- Holds a flooded propeller motor behind a thin plastic hull. One design must serve both hulls, turned over.
- Datum: motor axis; z aft from the hull's rear wall, y toward the hull's outer side.
- The hull's flat side is at y -12. One M6 cross bolt passes it at z -27, through a 13 mm eye that flares at 45° to 25 mm at the surface. The bolt's nut is on this side. Under its head a plastic cap enters the eye from the outer side, and must bottom on the mount at y -8.
- The motor's 40 mm rim meets the mount at z 20, with a register bore of 35 mm, 2 deep. Its web is at z 22, with M3 threads at x ±9.2, y 9.2.
- A 6.5 mm cable comes forward out of the motor at y -11 and must leave upward at about z 14: toward +x on the port hull, toward -x on the starboard one.
- Thrust 42 N, torque 0.5 N m. Side knocks come at the propeller hub, about 80 mm aft; take as much as the room allows.
- Salt water, silt. 1,200 a year.

Everything hangs on one bolt, so the shape must do the locating. A cone on the mount fits the eye's flare with 0.2 of play and carries thrust into the hull. The cup's front stands about 0.3 off the rear wall, which stops the mount from turning far about the bolt. A hexagonal pocket holds the nut.

PBT with 30% glass changes little in size when wet, and at 1,200 a year it is injection moulded.

A side knock bends the tongue between bolt and cup. It is 32 wide and 10 thick, with a spine 4.5 wide and 3 high. Slots of 2.4 core it lengthwise from the hull side, which keeps the walls even and leaves ribs along the load. I estimate that it breaks at about 360 N at the hub; that is to be tested.

The cup has an open notch above and below. One passes the cable and the other drains, whichever way up the mount is. A 34.8 spigot centres the motor. The two screw holes are countersunk after moulding.

The part in build123d (millimetres):

```python
"""Motor mount."""

import functools
import math
from build123d import *

DRAFT, LEAST_DRAFT = 1, 0.6
CUT_OUT_X = 148
EYE_D = 13
EYE_FLARE = 6
SHUT_OFF = 3
SHAFT_V = 12
MOUNT_X = 175
MOTOR_D = 40
MOTOR_WALL = 2.5
MOUNT_L = 20
WEB_Z = 22
TONGUE_W, TONGUE_T, TONGUE_RUN_OUT, SPINE = 32, 10, 9, (4.5, 3)  # the mount's tongue; its spine's width and height
MOTOR_SCREW_R = 13
LEAD_R = 11
LEAD_D = 7
LEAD_Z = 14
MOTOR_SCREWS = [(k * MOTOR_SCREW_R / math.sqrt(2), MOTOR_SCREW_R / math.sqrt(2)) for k in (-1, 1)]  # clear of the mount's tongue


def round_corners(sketch, corners):
    for x, y, r in corners:
        if r:
            fillet(sketch.vertices().sort_by_distance((x, y, 0))[0], r)


def outline(corners):
    """A polygon whose corners (x, y, radius) are rounded."""
    with BuildSketch() as s:
        with BuildLine():
            Polyline(*[c[:2] for c in corners], close=True)
        make_face()
        round_corners(s, [c for c in corners if len(c) > 2])
    return s.sketch


def disc(d, x=0, y=0):
    with BuildSketch() as s:
        with Locations((x, y)):
            Circle(d / 2)
    return s.sketch


def hexagon(flats, x=0, y=0):
    with BuildSketch() as s:
        with Locations((x, y)):
            RegularPolygon(flats / 2, 6, major_radius=False)
    return s.sketch


def oblong(length, width, r=0, x=0, y=0):
    with BuildSketch() as s:
        with Locations((x, y)):
            RectangleRounded(length, width, r) if r else Rectangle(length, width)
    return s.sketch


def prism(sketch, start, end, draft=0, on=Plane.XY):
    """The sketch extruded from start to end along the plane's normal, narrowing by the draft."""
    way, solids = on.z_dir * (end - start), []
    for face in (on.offset(start) * sketch).faces():
        face = face if face.normal_at().dot(way) > 0 else -face
        solids.append(Solid.extrude_taper(face, way, draft) if draft else Solid.extrude(face, way))
    return Compound(solids) if len(solids) > 1 else solids[0]


def turned(profile):
    """A profile of (radius, z) or (radius, z, corner radius) revolved about z."""
    with BuildPart() as p:
        revolve(Plane.XZ * outline(profile), Axis.Z)
    return p.part


def slope(angle):
    return math.tan(math.radians(angle))


BOLT_Z = CUT_OUT_X - MOUNT_X
ACROSS_MOUNT = Plane((0, -SHAFT_V, BOLT_Z), (1, 0, 0), (0, 1, 0))  # on the hull's flat face, its normal through the hull
MOUNT_FLOOR = 3
MOUNT_NUT_V = 1
MOUNT_CONE = 4
MOTOR_SCREW_Z = 0.7
TONGUE_SLOTS = [(k * x, *span) for x, span in ((10.2, (-8, 25)), (5.1, (7, 25)), (3, (-13, -7.5))) for k in (-1, 1)] + [(0, 8.5, 25)]  # x, from and to aft of the bolt


def mount_room():
    """The inside of the mount's cup, round the bosses of the two motor screws."""
    with BuildPart() as p:
        add(prism(disc(MOTOR_D - 2 * MOTOR_WALL - 2.8), WEB_Z, MOUNT_FLOOR, DRAFT))
        add([prism(disc(7.6, *at), MOUNT_FLOOR, WEB_Z, 0.6) for at in MOTOR_SCREWS], mode=Mode.SUBTRACT)
        add([prism(disc(3.7, *at), WEB_Z, 0, LEAST_DRAFT) for at in MOTOR_SCREWS])
    return p.part


def mount_notches():
    """The cable's way out above, and a drain below, since the mount serves either hull; they open toward the motor."""
    y, half, low = 0.5 - LEAD_R, LEAD_D / 2 + 0.6, LEAD_Z - LEAD_D / 2 - 0.3
    notch = outline([(y - half, low, half - 0.5), (y + half, low, half - 0.5), (y + half + 0.4, WEB_Z), (y - half - 0.4, WEB_Z)])
    return prism(notch, -MOTOR_D, MOTOR_D, on=Plane.YZ)


def mount_tongue():
    """A round-nosed pad on the hull's flat face, with a spine that runs out on the cup."""
    back, (width, height) = -SHAFT_V - TONGUE_T, SPINE
    ridge = [(back, BOLT_Z + 9), (back - height, BOLT_Z + 17, 10), (back - height, 0, 10), (0.5 - MOTOR_D / 2, MOUNT_L - 3), (back + 4, MOUNT_L - 3), (back + 4, BOLT_Z + 9)]
    with BuildPart() as spine:
        add(prism(oblong(width, 4 * MOTOR_D), 4 - TONGUE_T, -TONGUE_T - height, 3, on=ACROSS_MOUNT))
        add(prism(outline(ridge), -width, width, on=Plane.YZ), mode=Mode.INTERSECT)
    with BuildPart() as p:
        add(prism(oblong(TONGUE_W, 3 * TONGUE_W, TONGUE_W / 2 - 0.01, 0, -TONGUE_W), 0, -TONGUE_T, 3, on=ACROSS_MOUNT))
        fillet(p.edges().group_by(Axis.Y)[0], 4)
        run_out = outline([(back, -2), (-SHAFT_V, TONGUE_RUN_OUT), (0, TONGUE_RUN_OUT), (0, 3 * TONGUE_W), (back, 3 * TONGUE_W)])
        add(prism(run_out, -MOTOR_D, MOTOR_D, on=Plane.YZ), mode=Mode.SUBTRACT)
        add(spine.part)
    return p.part


@functools.cache
def mount_moulding():
    """A cup on a tongue, which is cored lengthwise so that its ribs take a side knock; its cone seats in the hull's eye."""
    r, mouth = MOTOR_D / 2, EYE_D / 2 + EYE_FLARE - 0.2
    with BuildPart() as p:
        add(turned([(0, 0), (r, 0), (r, MOUNT_L), (r - MOTOR_WALL - 0.1, MOUNT_L), (r - MOTOR_WALL - 0.1, MOUNT_L + 1.5), (0, MOUNT_L + 1.5)]))
        step = SHAFT_V * slope(SHUT_OFF)  # the floor leans with the step in the mould's parting
        floor_draft = outline([(-SHAFT_V, 0), (0, step), (MOTOR_D, step + MOTOR_D * slope(LEAST_DRAFT)), (MOTOR_D, 0)])
        add(prism(floor_draft, -MOTOR_D, MOTOR_D, on=Plane.YZ), mode=Mode.SUBTRACT)
        add(mount_tongue())
        add(ACROSS_MOUNT * turned([(0, 0), (mouth, 0), (mouth - MOUNT_CONE, MOUNT_CONE), (0, MOUNT_CONE)]))
        add([prism(disc(7.2, *at), MOUNT_L, WEB_Z) for at in MOTOR_SCREWS])
        add(prism(hexagon(10.1).rotate(Axis.Z, 90), MOUNT_NUT_V, -r, -DRAFT, on=ACROSS_MOUNT), mode=Mode.SUBTRACT)
        add(prism(disc(6.4), 0, MOUNT_CONE + 1, on=ACROSS_MOUNT), mode=Mode.SUBTRACT)
        add([prism(oblong(2.4, end - start, 0.8, x, -(start + end) / 2), MOUNT_CONE + 1, 3.2 - TONGUE_T, DRAFT, on=ACROSS_MOUNT)
             for x, start, end in TONGUE_SLOTS], mode=Mode.SUBTRACT)
        add([mount_room(), mount_notches()], mode=Mode.SUBTRACT)
    return p.part


with BuildPart() as p:
    add(mount_moulding())
    add([Pos(*at, MOTOR_SCREW_Z) * turned([(0, -1), (4.4, -1), (0, 3.4)]) for at in MOTOR_SCREWS], mode=Mode.SUBTRACT)

result = p.part
```
